A wearer with one good hand changes the batteries of a prosthesis, and each cell needs a case for that; 400 a year. The cell is 40 x 32 x 6 mm, with its protection board and charge lamp at one end, and a glued-in floor plate 1 mm thick and 47 x 33.8 mm closes the case below. From the middle of the holder's floor, a wall at x = -25.6 has a slot 13.4 mm wide, 1.1 mm deep and 2.6 mm high for the case's toe. At the other end a springy catch 13 mm wide stands at x = 24.7, with a barb that reaches 0.8 mm inward at z = 6.9. The holder is 36 mm wide. Above the slot, from z = 2.6 up, the rear wall leans back by 12 degrees, which gives the case room to tilt. The case tilts in toe first, and the lamp, at x = -20, should show through.

The case is a thin box with a toe, a catch seat and a rebate, and 400 a year suits printing in PA12.

Outside it is 51 x 36 x 8.6 mm. The height is the floor, the 6 mm cell, 0.6 mm for the cell to swell or sit unevenly, and a 1 mm roof. The side walls are 1.4 mm and thin to 1 mm at the bottom, which makes a ledge for the floor plate.

At the rear a toe 13 mm wide and 0.8 mm long enters the holder's slot. The front wall is 3.2 mm thick, because the catch is let into it: a notch 0.9 mm deep for the catch itself, and a deeper one above z = 6.75 where the barb hooks in.

The outer top edges are chamfered and rounded for the hand and sleeve. Over the lamp the roof is 0.7 mm thick, so that light comes through without a hole.

The model, in FreeCAD:

```python
"""Battery case."""

import FreeCAD as App
import Part
from FreeCAD import Vector

BATTERY = (51, 36, 8.6)
BATTERY_WALL = 1
BATTERY_EDGE = 2
CATCH_W = 13
CATCH_Z = 6.9
NOTCH = 0.9


def block(x0, x1, y0, y1, z0, z1):
    """A box between those faces."""
    return Part.makeBox(x1 - x0, y1 - y0, z1 - z0, Vector(x0, y0, z0))


def oblong(u0, u1, v0, v1, r):
    """A rectangular face with rounded corners."""
    up = Vector(0, 0, 1)
    return Part.Face(Part.Wire([
        Part.makeLine(Vector(u0 + r, v0, 0), Vector(u1 - r, v0, 0)),
        Part.makeCircle(r, Vector(u1 - r, v0 + r, 0), up, 270, 360),
        Part.makeLine(Vector(u1, v0 + r, 0), Vector(u1, v1 - r, 0)),
        Part.makeCircle(r, Vector(u1 - r, v1 - r, 0), up, 0, 90),
        Part.makeLine(Vector(u1 - r, v1, 0), Vector(u0 + r, v1, 0)),
        Part.makeCircle(r, Vector(u0 + r, v1 - r, 0), up, 90, 180),
        Part.makeLine(Vector(u0, v1 - r, 0), Vector(u0, v0 + r, 0)),
        Part.makeCircle(r, Vector(u0 + r, v0 + r, 0), up, 180, 270),
    ]))


def prism(face, a, b):
    """Extrudes a face in x, y from a to b along z."""
    return face.translated(Vector(0, 0, a)).extrude(Vector(0, 0, b - a))


def battery_plan(inside=0):
    x, y = BATTERY[0] / 2 - inside, BATTERY[1] / 2 - inside
    return oblong(-x, x - (NOTCH + 0.9) * bool(inside), -y, y, 2.5 - inside)


def edges_at(shape, height):
    """The edges whose centres lie at that height."""
    return [e for e in shape.Edges if abs(e.CenterOfMass.z - height) < 1e-4]


x, z, half = BATTERY[0] / 2, BATTERY[2], CATCH_W / 2 + 0.4

room = prism(battery_plan(BATTERY_WALL + 0.4), 0, z - BATTERY_WALL)
room = room.makeChamfer(1, edges_at(room, z - BATTERY_WALL))
room = room.fuse(prism(battery_plan(BATTERY_WALL), 0, BATTERY_WALL)).removeSplitter()

piece = prism(battery_plan(), 0, z)
piece = piece.makeChamfer(BATTERY_EDGE, edges_at(piece, z))
piece = piece.makeFillet(2, edges_at(piece, z))
piece = piece.cut(room)
piece = piece.cut(block(x - NOTCH, x, -half, half, 0, z))
piece = piece.cut(block(x - NOTCH - 1, x, -half, half, CATCH_Z - 0.15, z))
piece = piece.fuse(block(-x - 0.8, -x, -CATCH_W / 2, CATCH_W / 2, 1, 2.5))
piece = piece.cut(prism(oblong(5 - x, 6.2 - x, -2.5, 2.5, 0.5), z - 0.3, z))  # thin place over the charge lamp

result = piece.removeSplitter()
Part.show(result)
```
